The fixed neck under a robot's turning camera head joins a flange below to a standing spindle, and holds the weather seal. On the pan axis, with heights from the flange's top: the flange has four M6 screws and, midway between them, two opposite 4 mm dowels, all on a 66 mm circle, the spindle's 41 mm foot sits at 9 mm with four M4 threads on a 28 mm circle, and cables 10 mm across in all pass up the middle. A 72 mm hub turns inside, its screw heads reaching down to 14 mm; the seal on it is 72 × 85 × 7, the head's underside is at 40 mm, and the roof opening around the foot is 114 mm wide. A push of 170 N can come 114 mm up, it rains, and 200 are made yearly.

Seal and spindle must share one axis, so the neck is turned from 6061 bar and both seats are bored in one set-up.

The seal's 85 mm seat is at the top. Below it the bore narrows to 80 mm, which gives the seal a shoulder and the hub 4 mm of air. The floor is 11 mm thick and stays 3 mm under the hub's screw heads. A 2 mm recess in it centres the spindle's foot, and the M4 heads are sunk into the underside so that the base lies flat.

The neck ends at 38 mm, 2 mm short of the head. The 110 mm foot leaves 2 mm to the roof opening; its cone is milled into eight tapering gussets.

The push gives 170 × 0.114 = 19.4 N m. In the worst direction one M6 screw takes it over the 66 mm circle, with about 290 N. The central hole is 16 mm.

CAD program (FreeCAD, mm):

```python
"""Pan base. Heights count from the ground: the flange's top is at NECK_Z, 712. The bays are cut out of a cone, and leave tapering gussets."""

import math
import FreeCAD as App
import Part
from FreeCAD import Vector

SKIN = 3
TURRET_TOP = 715
NECK_Z = TURRET_TOP - SKIN
DOWEL = (4, 10)
NECK_D, NECK_FOOT, NECK_TOP, NECK_FLOOR, NECK_RIBS, NECK_RIB_T, NECK_RIB_TOP, NECK_PCD, NECK_HOLE = 102, 110, 750, 723, 8, 3, 744, 66, 16
SPINDLE_SEAT = (8, 4.2)  # counterbores for the spindle's screws
PAN_SEAL = (72, 85, 7)
SPINDLE_Z = 721
SPINDLE_FOOT = 41
SPINDLE_PCD = 28
CLEAR = {2: 2.4, 3: 3.4, 4: 4.5, 5: 5.5, 6: 6.6, 8: 9}


def half_section(points):
    """Radius and height, to be turned about z."""
    return Part.Face(Part.makePolygon([Vector(r, 0, z) for r, z in [*points, points[0]]]))


def circle_of(d, count=4, start=45):
    return [(d / 2 * math.cos(a), d / 2 * math.sin(a)) for a in (math.radians(start + 360 * k / count) for k in range(count))]


def holes(points, d, depth):
    """Cylinders that go up from the flange's underside."""
    return [Part.makeCylinder(d / 2, depth, Vector(x, y, NECK_Z)) for x, y in points]


BASE_SCREWS, BASE_DOWELS = circle_of(NECK_PCD), circle_of(NECK_PCD, 2, 0)


def neck_bays():
    inner, outer = NECK_D / 2, NECK_FOOT / 2 + 12
    side, r = NECK_RIB_T / 2, 3.2  # the cutter's round
    a = math.pi / NECK_RIBS
    along = Vector(math.cos(a), math.sin(a), 0)  # the rib's direction
    across = Vector(math.sin(a), -math.cos(a), 0)  # from the rib into the bay

    centre = along * math.sqrt((inner + r) ** 2 - (side + r) ** 2) + across * (side + r)
    to_neck = centre * (-1 / centre.Length)
    to_corner = to_neck - across
    to_corner.normalize()
    upper = [
        along * math.sqrt(outer ** 2 - side ** 2) + across * side,
        centre - across * r,
        centre + to_corner * r,
        centre + to_neck * r,
    ]
    lower = [Vector(p.x, -p.y, 0) for p in upper]

    wire = Part.Wire([
        Part.LineSegment(upper[0], upper[1]).toShape(),
        Part.Arc(upper[1], upper[2], upper[3]).toShape(),
        Part.Arc(upper[3], Vector(inner, 0, 0), lower[3]).toShape(),
        Part.Arc(lower[3], lower[2], lower[1]).toShape(),
        Part.LineSegment(lower[1], lower[0]).toShape(),
        Part.Arc(lower[0], Vector(outer, 0, 0), upper[0]).toShape(),
    ])
    bay = Part.Face(wire).extrude(Vector(0, 0, NECK_RIB_TOP - NECK_Z))
    bay.translate(Vector(0, 0, NECK_Z))
    return [bay.rotated(Vector(0, 0, 0), Vector(0, 0, 1), 360 * k / NECK_RIBS) for k in range(NECK_RIBS)]


neck, foot, seal = NECK_D / 2 - 0.2, NECK_FOOT / 2, PAN_SEAL[1] / 2
profile = half_section([(NECK_HOLE / 2, NECK_Z), (foot, NECK_Z), (foot, TURRET_TOP), (neck, NECK_RIB_TOP), (neck, NECK_TOP - 0.5), (neck - 0.5, NECK_TOP),
                        (seal + 0.5, NECK_TOP), (seal, NECK_TOP - 0.8), (seal, NECK_TOP - PAN_SEAL[2]), (40, NECK_TOP - PAN_SEAL[2]), (40, NECK_FLOOR),
                        (SPINDLE_FOOT / 2, NECK_FLOOR), (SPINDLE_FOOT / 2, SPINDLE_Z), (NECK_HOLE / 2, SPINDLE_Z)])
base = profile.revolve(Vector(0, 0, 0), Vector(0, 0, 1), 360)
cutters = neck_bays()
cutters += holes(BASE_SCREWS, 6, NECK_FLOOR - NECK_Z)
cutters += holes(BASE_DOWELS, DOWEL[0], NECK_FLOOR - NECK_Z)
cutters += holes(circle_of(SPINDLE_PCD, start=0), CLEAR[4], SPINDLE_Z - NECK_Z)
cutters += holes(circle_of(SPINDLE_PCD, start=0), *SPINDLE_SEAT)
for cutter in cutters:
    base = base.cut(cutter)

result = base
Part.show(result)
```
